- Holds the lower joint pin of a hexapod leg and fixes it to the base plate.
- Datum: middle of the pin, which lies along y; z up.
- Pin: 5 m6 × 30 mm, hardened.
- On the pin sits a stack of 20.0 mm: a 17 mm block, washers, shims and a disc spring that presses with up to 220 N.
- Plate: a 30 H7 pilot, 2.7 mm deep, with its floor at z −25.7. Two M4 screws come from below at x ±10.5. A 3 mm dowel stands 2 mm proud at (−9.5, 6.5).
- The leg's own ears, 20 mm apart and 13 mm wide at their tips, swing on a pin 9 mm lower and square to this one. They turn up to 36° about this pin and up to 39° about their own, but never that far about both at once.
- Load: 300 N along the leg, 500 N peak; 125 N along the pin.
- No play allowed. Indoor use. 720 a year.

Pin, screws and pilot all meet in one small piece, so it is turned from stainless 303 bar and then milled. The steel needs no plating on its fits.

The disc is 4 mm thick, which gives the M4 screws 3.9 mm of thread. Two ears rise from it, 12 mm wide and about 5 mm thick, narrow enough for the leg's ears to swing past them. Their inner edges are bevelled by 0.8 mm for the same reason.

The far ear is bored 4.98 mm, a press fit of 0.012 to 0.032 mm. The near one is 5.02 mm and takes retaining compound, so the pin slides in without pressing on the stack. Once bonded, it ties the ears together and takes the spring's force, provided that a clamp keeps the ears from spreading until the compound has set. The ears then share the 125 N: 62 N × 21.7 mm on a 12 × 4.5 mm root is about 33 MPa from this push alone.

A 30° ramp at each tip squeezes the spring as the stack is pushed in.

The model, in CadQuery:

```python
"""Base fork."""

import math
import cadquery as cq

BASE_PIN_Z = 32
LEAD_IN = 0.5
PLAY = 0.03  # off the shaft at pilots and spigots
PIN_SEAT, PIN_PASS = 4.98, 5.02  # both H7: the pin is 0.012 to 0.032 tight in the far ear, and bonded with 0.008 to 0.028 of play in the near one
NEAR_SHIM = 0.5
FAR_SHIM = 0.2
SPRING_FITTED = 0.5
GAP, EAR_R, EAR_BEVEL = 20, 6, 0.8  # between the two ears; an ear's tip; the ears' inner edges, which the leg's ears swing past
GAP_SHIFT = (NEAR_SHIM - FAR_SHIM - SPRING_FITTED) / 2  # toward the far ear, so that the block stands in the fork's middle
EAR_RAMP, RAMP_ANGLE = 0.8, 30  # the lead-in at an ear's tip, which squeezes the spring as the block goes in
FORK_D, FORK_T, FORK_FLOOR, FORK_ROOT = 30, 4, 6.3, 1  # the disc of a plate fork, and the plate left under it
BASE_FORK_SCREWS = [(-10.5, 0), (10.5, 0)]
FORK_DOWEL = (-9.5, 6.5)
DOWEL_HOLE = 3.05
BASE_FORK_H = BASE_PIN_Z - FORK_FLOOR


def pin_seat(across):
    """The pin's room in a fork: both ears reamed in line, the near one (+y) wider, with a lead-in at each mouth."""
    near, far = (
        [(d / 2, 0), (d / 2, across / 2 - LEAD_IN), (d / 2 + 2 * LEAD_IN, across / 2 + LEAD_IN), (0, across / 2 + LEAD_IN)]
        for d in (PIN_PASS, PIN_SEAT)
    )
    profile = near + [(r, -y) for r, y in far[::-1]]
    return cq.Workplane("XY").polyline(profile).close().revolve(360, (0, 0, 0), (0, 1, 0))


def fork_gap(floor, blend, tip):
    """The gap between two ears, seen across the pin, with a ramp at each tip."""
    flare = 2 * EAR_RAMP * math.tan(math.radians(RAMP_ANGLE))
    side = [(GAP / 2, -floor), (GAP / 2, tip - EAR_RAMP), (GAP / 2 + flare, tip + EAR_RAMP)]
    return (
        cq.Workplane("YZ", origin=(0, GAP_SHIFT, 0))
        .polyline(side + [(-y, z) for y, z in side[::-1]])
        .close()
        .extrude(FORK_D, both=True)
        .edges("|X and <Z")
        .fillet(blend)
    )


def ear_bevels():
    """The base fork's gap from above, flaring at 45 degrees through the ears' inner edges."""
    side = [(EAR_R - EAR_BEVEL + run, GAP / 2 + run) for run in (-2 * FORK_ROOT, FORK_D / 2)]
    half = side + [(x, -y) for x, y in side[::-1]]
    return (
        cq.Workplane("XY", origin=(0, 0, FORK_T - BASE_FORK_H))
        .polyline(half + [(-x, -y) for x, y in half])
        .close()
        .extrude(BASE_FORK_H + EAR_R)
    )


def plate_fork(height, screws):
    floor = height - FORK_T
    ear = (
        cq.Workplane("XZ")
        .moveTo(-EAR_R, 0)
        .threePointArc((0, EAR_R), (EAR_R, 0))
        .lineTo(EAR_R, -floor + FORK_ROOT)
        .tangentArcPoint((FORK_ROOT, -FORK_ROOT))
        .lineTo(FORK_D, -floor)
        .lineTo(FORK_D, -height)
        .lineTo(-FORK_D, -height)
        .lineTo(-FORK_D, -floor)
        .lineTo(-EAR_R - FORK_ROOT, -floor)
        .tangentArcPoint((FORK_ROOT, FORK_ROOT))
        .close()
        .extrude(FORK_D, both=True)
    )
    fork = (
        cq.Workplane("XY", origin=(0, 0, -height))
        .circle((FORK_D - PLAY) / 2)
        .extrude(height + EAR_R)
        .faces("<Z")
        .chamfer(LEAD_IN)
        .faces(">Z")
        .chamfer(2)
        .intersect(ear)
        .cut(fork_gap(floor, FORK_ROOT, EAR_R))
        .cut(pin_seat(FORK_D))
    )
    underside = cq.Plane(origin=(*FORK_DOWEL, -height), xDir=(1, 0, 0), normal=(0, 0, -1))
    return (
        fork.copyWorkplane(cq.Workplane("XY", origin=(0, 0, -floor)))
        .pushPoints(screws)
        .hole(4, FORK_T)
        .copyWorkplane(cq.Workplane(underside))
        .pushPoints([(0, 0)])
        .cskHole(DOWEL_HOLE, DOWEL_HOLE + 2 * LEAD_IN, 90)
    )


result = plate_fork(BASE_FORK_H, BASE_FORK_SCREWS).cut(ear_bevels())
```
